Twelve coils in a three-phase motor have to be joined in star, four in parallel to each phase, and led to one plug-in header. This part does that behind the winding. 50,000 a year.

Datum: the motor's axis. Each coil has two 1 mm pins pointing to the rear, 35 mm out along its tooth and 2.2 mm to either side. Teeth stand every 30°, the first at 15°. The part rests on supports at the coils' ends. The header sits at 90° and has three 1 mm pins, 3 mm apart sideways; how far in each one lands is open between 23 and 27 mm radius. An earthed housing surrounds the part at 38.2 mm radius. During assembly a 35 mm bearing passes through the middle.

A phase carries 4.7 A, and 14.2 A for 2 s, at 325 V. The place reaches about 115 °C.

Twenty-four joints in a fixed pattern suit a printed board better than wires laid by hand: all pins enter at once and are soldered in one pass. It is an FR4 board, 1.6 mm thick, with six layers. Each phase and the star point has its own buried copper plane, so the paths never have to cross, and the outer faces carry no tracks.

The outside is 73 mm, which leaves 1.7 mm of air to the housing and material round the pin holes. The inside is 42 mm, so the bearing passes with 3.5 mm all round. The ring between them is 15.5 mm wide, room for broad planes.

All holes are 1.3 mm for 1 mm pins, which forgives some error in the places of twelve separate coils. The header's middle hole lies at 23.2 mm and the outer two at 26.6 mm. Staggered like this, neighbours are 4.5 mm apart and not 3, which lengthens the surface path between phases.

CAD program (CadQuery, mm):

```python
"""Connection ring."""

import math

import cadquery as cq

TEETH = 12
HALF_PITCH = 180 / TEETH
COIL_PIN = (35, 2.2)
PIN_HOLE = 1.3
BOARD_OD = 73
BOARD_ID = 42
BOARD_T = 1.6
PHASE_PITCH = 3
PHASE_PADS = {"U": (-PHASE_PITCH, 26.6), "V": (0, 23.2), "W": (PHASE_PITCH, 26.6)}  # staggered, for 2.5 mm of creepage
TOOTH_ANGLES = [90 + HALF_PITCH + k * 360 / TEETH for k in range(TEETH)]  # a slot lies at the top


def coil_pins(angle):
    """Where the start and the finish of the coil on that tooth meet the connection ring."""
    c, s = math.cos(math.radians(angle)), math.sin(math.radians(angle))
    x, y = COIL_PIN
    return [(x * c - side * y * s, x * s + side * y * c) for side in (-1, 1)]


result = (
    cq.Workplane("XY")
    .circle(BOARD_OD / 2)
    .circle(BOARD_ID / 2)
    .pushPoints([pin for angle in TOOTH_ANGLES for pin in coil_pins(angle)] + list(PHASE_PADS.values()))
    .circle(PIN_HOLE / 2)
    .extrude(BOARD_T)
)
```
